At the end of a generator's shaft sits a small magnet rotor, 100 mm outside and 25 mm long, with a steel hub bored 35 mm. It is pushed against a shoulder 45 mm across, chamfered by 1 mm, and has to be held there by one M10 bolt in the shaft's end. The magnet's outer face stands 1 mm proud of the shaft. The shaft turns at 1,800 rpm, and the magnet passes on up to 5 N m. A fixed cover lies 29 mm beyond the magnet's face, and the bolt's head, 6.4 mm high, must fit in that space too. The air is warm and may be damp. Yearly need: 1,000 pieces.

A plain disc does this: 50 mm across, 4 mm thick, with an 11 mm hole for the bolt. It overlaps the hub by 7.5 mm all round and bridges the 1 mm step, so the bolt presses on the magnet and not on the shaft.

Friction on the shoulder has to carry 5 N m at a mean radius of 19.5 mm, since the disc could pass torque to the shaft only through the bolt's head. With a coefficient of 0.15 that takes 1.7 kN, so I ask for a bolt force of 3 kN. The disc then bends between the bolt's head, at a radius of 8 mm, and the hub, at 21.2 mm: 3,000 × 13.2 / π on 39 × 4² / 6 = 104 mm³ gives about 120 MPa, half the yield of S235. A fully tightened M10 would dish it, so the bolt needs a torque limit of about 6 N m. That is too little to keep it from shaking loose on a running generator, so its thread also needs thread locker.

It is laser cut from sheet and zinc plated against rust.

The part in OpenSCAD (millimetres):

```openscad
// Magnet washer. Z runs outward along the shaft, from the engine's end of the generator;
// the magnet lies from 812 to 837, and the disc on its outer face.

$fn = 96;

PILOT = [812, 837];
WASHER_T = 4;
WASHER_D = 50;
CLEARANCE = 11;  // M10
eps = 0.01;

translate([0, 0, PILOT[1]])
    difference() {
        cylinder(d = WASHER_D, h = WASHER_T);
        translate([0, 0, -eps])
            cylinder(d = CLEARANCE, h = WASHER_T + 2 * eps);
    }
```
